- Draws a vise's moving jaw shut and brings it back.
- Datum: the outer face of the thrust washer (bore 16.2, outside 22 mm) on the jaw's front wall; lengths run into the vise.
- The wall's bore is 16.5 mm. Behind it a return spring and washer end at 35 mm, held there by a DIN 6799 size 12 clip, 1.3 mm thick.
- Nut: Tr16 x 3 right hand, 40 mm of thread. Its front is at 57.5 mm with the vise closed and at 182.5 mm at full opening.
- The screw must leave the nut before the opening reaches 151 mm, where the jaw's slide loses its guide.
- Room behind: 215 mm.
- A 10 mm round handle slides crosswise through the outer end and applies 33 N·m.
- Tension up to 13.3 kN; of the handle's torque, 18.5 N·m reaches the thread.
- Filings, oil, indoor damp; 4,000 a year.

Tension and torque together call for a medium-carbon steel. I turn the screw from C45 bar, drill it across and zinc plate it.

The weakest section is the 12 mm clip groove: 118 MPa tension and 55 MPa shear combine to about 150 MPa. Everything behind the head is 16 mm or less, so the screw passes through washer and wall from the front.

The head is 21 mm across, which bears almost fully on the washer, and 30 mm long. Its 10.3 mm cross hole leaves over 5 mm of metal on each side.

Between the 15.7 mm shank and the thread, a relief of 12.4 mm with 2.5 mm radii gives the threading tool a start without a sharp notch. The thread runs from 53 to 208 mm, chamfered at both ends. It fills the nut when closed, keeps about 23 mm engaged at full opening and comes free at about 148 mm. A plain tip to 212 mm leads it back in.

The part in CadQuery (millimetres):

```python
"""Lead screw."""

import cadquery as cq

WALL_T = 12
WASHER_T = 1.5
HEAD_D, HEAD_L, HEAD_CHAMFER, HANDLE_AT, HANDLE_HOLE = 21, 30, 1, -17.5, 10.3
THREAD_D = 16
PITCH = 3
CREST_GAP = 0.25
ROOT_D = THREAD_D - PITCH - 2 * CREST_GAP
SHANK_D, TIP_D, RELIEF_R = THREAD_D - 0.3, ROOT_D - 0.1, 2.5
RELIEF_AT, THREAD_AT, THREAD_END, SCREW_L = 46, 53, 208, 212  # the thread leaves the nut before the slide leaves the tunnel
LEAD_IN = (THREAD_D - TIP_D) / 2
SPRING_L = 20
CLIP_BORE = 12
CLIP_T = 1.3
CLIP_GROOVE = 1.35
SPRING_AT = WASHER_T + WALL_T
WASHER_AT = SPRING_AT + SPRING_L
CLIP_AT = WASHER_AT + WASHER_T

screw = (
    cq.Workplane("XZ")
    .polyline([
        (0, -HEAD_L), (HEAD_D / 2, -HEAD_L), (HEAD_D / 2, 0), (SHANK_D / 2, 0), (SHANK_D / 2, RELIEF_AT - (SHANK_D - TIP_D) / 2),
        (TIP_D / 2, RELIEF_AT), (TIP_D / 2, THREAD_AT), (THREAD_D / 2, THREAD_AT + LEAD_IN), (THREAD_D / 2, THREAD_END - LEAD_IN),
        (TIP_D / 2, THREAD_END), (TIP_D / 2, SCREW_L), (0, SCREW_L),
    ])
    .close()
    .revolve(360, (0, 0, 0), (0, 1, 0))
)
screw = screw.faces("<Z").edges().chamfer(HEAD_CHAMFER)
screw = screw.edges(
    cq.selectors.BoxSelector((-1, -1, RELIEF_AT - 0.1), (1, 1, THREAD_AT + 0.1))
).fillet(RELIEF_R)

clip_groove = (
    cq.Workplane("XY", origin=(0, 0, CLIP_AT + CLIP_T - CLIP_GROOVE))
    .circle(SHANK_D)
    .circle(CLIP_BORE / 2)
    .extrude(CLIP_GROOVE)
)
handle_hole = (
    cq.Workplane("XZ", origin=(0, 0, HANDLE_AT))
    .circle(HANDLE_HOLE / 2)
    .extrude(HEAD_D, both=True)
)

result = screw.cut(clip_groove).cut(handle_hole)
```
